- The thumb rests on this piece to steer a small joystick. It should show the four main directions, with marks that years of wiping do not remove.
- Seat: a white plastic flat, 14.3 mm across. This flat is the datum. A peg of 2.54 mm diameter stands 1.8 mm high at its centre.
- Motion: the seat rocks 15° to every side about a pivot 12.5 mm below it, and goes in 0.5 mm when pressed.
- Below: the housing has a level floor 4.1 mm under the seat, which the piece must not touch.
- Load: about 1.2 N from the joystick's centring spring.
- Surroundings: 4 to 40 °C, 70% ethanol, dilute bleach.
- Quantity: 10,000 a year.

Printed arrows would wear off under a thumb and ethanol. Here four arrowheads are cut right through the cap, and the white seat shows in them against blue ABS. They are part of the moulding and cost no further step.

The disc is 14 mm across, so it just fills the seat, and 1.8 mm thick, level with the end of the peg. When it is rocked by 15°, its lower edge comes down to 1.9 mm above the housing's floor. With the joystick pressed in as well, 1.4 mm is left.

A 2.6 mm hole centres the cap on the peg, and glue holds it. The arrowheads start 3 mm from the centre, which leaves 1.7 mm of plastic round the hole, and end at 4.8 mm. That is 1 mm inside the rounding of the top edge, 1.2 mm in radius, which spares the thumb a sharp rim.

The part in OpenSCAD (millimetres):

```openscad
// Cap.

$fn = 96;

CAP_D = 14;
CAP_T = 1.8;
PEG_D = 2.6;
EDGE_R = 1.2;
eps = 0.01;

// Round disc with its top edge rounded.
module disc(d, t, r) {
    rotate_extrude()
        polygon(concat(
            [[0, 0], [d / 2, 0]],
            [for (i = [0 : 24])
                let (a = i * 90 / 24)
                [d / 2 - r + r * cos(a), t - r + r * sin(a)]],
            [[0, t]]
        ));
}

difference() {
    disc(CAP_D, CAP_T, EDGE_R);

    translate([0, 0, -eps])
        linear_extrude(CAP_T + 2 * eps) {
            circle(d = PEG_D);
            for (a = [0 : 90 : 270])
                rotate(a)
                    translate([3, 0])
                        polygon([[0, -1.6], [1.8, 0], [0, 1.6]]);
        }
}
```
